A mesh drum needs a tie between its two thin end walls, on the side away from its door, to keep them parallel and at the right distance. Measure from the drum's axis.

The walls' inner faces are 168.6 mm apart. Each is flat between radii 60.4 and 68 mm, and curves outward beyond that. The mesh lies outside the tie, at an inner radius of 69.2 mm, and may support it along its length.

A hand squeezing or pulling the drum by its ends puts up to 20 N through the tie. Food tumbles over it at 220 °C, so it must not catch chips or block much air. One per drum: 30,000 a year.

A flat strip with a foot at each end does this with one piece. It is 304, 8 x 0.6 mm, parted from narrow coil and bent on a multi-slide.

Pulling is easy on the strip's length: 20 N over 4.8 mm² is 4 MPa. The feet are spot-welded to the walls and feel it more. With the weld in the middle of a foot's flat, 3.8 mm from the strip's middle line, 20 N bends the foot with up to 76 N·mm. That is 158 MPa, and 304 yields at about 205 MPa cold, so it holds. Pulled in oven gloves at 220 °C, it yields at about 125 MPa, so the foot's surface gives slightly. To fold the foot takes 125 x 8 x 0.6² / 4 = 90 N·mm, so it still holds, but with little to spare. Squeezing decides the fixing. Left free between its feet, the strip would buckle at 10 N with hinged ends and 40 N with rigid ones. Spot welds to the mesh along its length keep it straight.

It is 168.6 mm over the feet, which turn inward and lie on the walls' flat bands. They are 7 mm deep. With the strip just under the mesh they end at a radius of 62 mm, still on the flat. The inner bend radius is one thickness, 0.6 mm.

The free corners of the feet are rounded to 1 mm for fingers and food. At 8 mm wide, the strip covers under 2% of the drum's wall.

The part in FreeCAD (millimetres):

```python
"""Stay. Ties the end plates together; z = 0 is its outer face."""

import FreeCAD as App
import Part
from FreeCAD import Vector

DRUM_L = 180
RIM_W = 4.5
SKIN = 0.4  # stock of mesh, end plates, rims and door bows
FITTING = 0.6  # stock of stay, hinges and latch lever
CORNER_R = 0.8
PLATE_X = DRUM_L / 2 - RIM_W - CORNER_R - SKIN  # inner face
STAY_W, STAY_FOOT, STAY_CORNER = 8, 7, 1  # stay along the back

width = STAY_W
thick = FITTING


def block(half_length, height, radius):
    """Box standing on the foot plane, its top edges along Y rounded."""
    box = Part.makeBox(
        2 * half_length, width, height, Vector(-half_length, -width / 2, -STAY_FOOT)
    )
    top = height - STAY_FOOT
    edges = [
        e
        for e in box.Edges
        if abs(e.CenterOfMass.x) > half_length - 0.01 and e.CenterOfMass.z > top - 0.01
    ]
    return box.makeFillet(radius, edges)


inside = block(PLATE_X - thick, STAY_FOOT - thick, thick)
stay = block(PLATE_X, STAY_FOOT, 2 * thick).cut(inside)

# corners of the feet
corners = [
    e
    for e in stay.Edges
    if abs(e.CenterOfMass.y) > width / 2 - 0.01 and e.CenterOfMass.z < -STAY_FOOT + 0.01
]
stay = stay.makeFillet(STAY_CORNER, corners)

result = stay
Part.show(result)
```
